- Gives a rubber lip seal something durable to run on, where a robot's forearm rolls in its housing.
- Sits on the forearm's aluminium journal, 70.02 mm in diameter.
- Datum: the face of the roll bearing's inner ring, on the same journal. The journal's shoulder is 16 mm from it. The clamping force on the ring passes through this part to that shoulder.
- The seal is for a 75 mm shaft and covers 6 to 14 mm from the datum.
- Rolls back and forth at up to 400°/s, with grease inside and welding dust outside.
- Must stay tight on the journal from −20 °C in transport to a warm machine; it is fitted at 20 °C.
- 400 a year.

Dust caught under a lip would soon score bare aluminium, so the track is a separate steel ring. It is turned from C45 tube, hardened, and ground in the bore and on the outside. The track is plunge-ground, since a spiral grinding mark would pump grease past the lip.

The ring is 16 mm long, to fill the space between bearing and shoulder and pass the clamping force on. Its wall is 2.5 mm.

A shrink fit keeps it tight on the journal. The bore is 69.94 mm, 0.08 mm under the journal. Aluminium shrinks more than steel in the cold: 70 mm × 11 × 10⁻⁶ × 40 K takes away 0.03 mm at −20 °C and leaves 0.05 mm of grip. Even on a rigid journal the hoop stress would be 0.08/70 × 206,000 = 235 MPa, which hardened C45 carries.

The edges are chamfered by 0.4 mm, which takes off their sharpness but is too little to lead the lip on: the end is still 74.2 mm across, and the free lip of a seal for a 75 mm shaft is at least 1 mm smaller than the shaft. The seal goes on before the bearing, so it is slid over a greased plastic cap on the journal's end, which widens from 70 mm to 75 mm where it meets the ring. Without the cap the lip would catch on the end face and be cut or turned over.

The model, in OpenSCAD:

```openscad
// Seal sleeve. A hard track for the roll seal's lip.
//
// z runs along the forearm's roll axis: the datum, the bearing ring's face, is at z = 224, and the journal's shoulder at z = 240.

$fn = 192;

PRESS = 0.02;
SHRINK_FIT = 0.08;
BARREL_FRONT = 226;
COLLAR_T = 12;
ROLL_BEARING = [70, 100, 13];
ROLL_BEARING_X = 211;
ROLL_TRACK = 75;
EDGE = 0.4;

start = ROLL_BEARING_X + ROLL_BEARING[2];
end = BARREL_FRONT + COLLAR_T + 2;
outside = ROLL_TRACK / 2;
inside = (ROLL_BEARING[0] + PRESS - SHRINK_FIT) / 2;

// A sleeve with a lead-in on each corner.
module sleeve(outside, inside, start, end) {
    rotate_extrude()
        polygon([
            [outside - EDGE, start],
            [outside, start + EDGE],
            [outside, end - EDGE],
            [outside - EDGE, end],
            [inside + EDGE, end],
            [inside, end - EDGE],
            [inside, start + EDGE],
            [inside + EDGE, start]
        ]);
}

sleeve(outside, inside, start, end);
```
